- Seat for a rubber stop, and in half the places also for a coil spring round it, in a robot's wheel suspension. One design must serve above and below the moving drive unit.
- Datum: the inner face of a 10 mm bulkhead, and the seat's plane, square to it.
- The stop's axis is 21 mm from the bulkhead. The stop has an M6 stud 6 mm long; the spring is 28 mm across.
- The bulkhead has two 6.6 mm holes, 28 mm apart, centred on the axis and 32 mm behind the seat's plane. M6 screws come through from its far side.
- Room: 65 mm from the bulkhead to the moving gear case; 29 mm sideways from the axis to a guide rail.
- Load: 400 N along the axis, when one wheel lifts half the laden robot with a shock.
- 160 a year; dry, indoors.

A seat square to a wall is an angle, and 6061 angle can be bought. I saw 50 × 50 × 6 mm section into 44 mm lengths and drill and tap three M6 holes. At 160 a year that beats milling or welding.

The 50 mm leg carries the spring, which covers 7 to 35 mm from the bulkhead, and ends 15 mm short of the gear case. The 44 mm width reaches 22 mm sideways, clear of the rail. The outer face is the seat, so no inside radius disturbs the spring. Symmetry about the axis lets the same piece turn over for the lower place.

The stud and both screws thread straight into the 6 mm metal, so no nuts are needed where a spanner hardly fits.

400 N at 21 mm makes 8.4 N m in the upright leg. At the screw row 32 mm of width is left, a section modulus of 32 × 6² / 6 = 192 mm³. That gives 44 MPa, far below the alloy's yield.

The part in OpenSCAD (millimetres):

```openscad
// Stop bracket.

$fn = 96;
eps = 0.01;

SIDES = [-1, 1];  // left, right
BULK_X = 139;
BULK_T = 10;
BULK_IN = BULK_X - BULK_T / 2;
RAIL_X = 113;
ANGLE = 50;
ANGLE_T = 6;
ANGLE_W = 44;
STOP_PITCH = 28;
STOP_HOLE_Z = 32;
STOP_HOLE_D = 6;

module hole() {
    translate([0, 0, -eps])
        cylinder(d = STOP_HOLE_D, h = ANGLE_T + 2 * eps);
}

module stop_holes() {
    for (s = SIDES)
        translate([0, s * STOP_PITCH / 2, STOP_HOLE_Z])
            rotate([0, 90, 0])
                hole();
    translate([BULK_IN - RAIL_X, 0, 0])
        hole();
}

difference() {
    rotate([90, 0, 0])
        linear_extrude(height = ANGLE_W, center = true)
            polygon([
                [0, 0], [ANGLE, 0], [ANGLE, ANGLE_T],
                [ANGLE_T, ANGLE_T], [ANGLE_T, ANGLE], [0, ANGLE]
            ]);
    stop_holes();
}
```
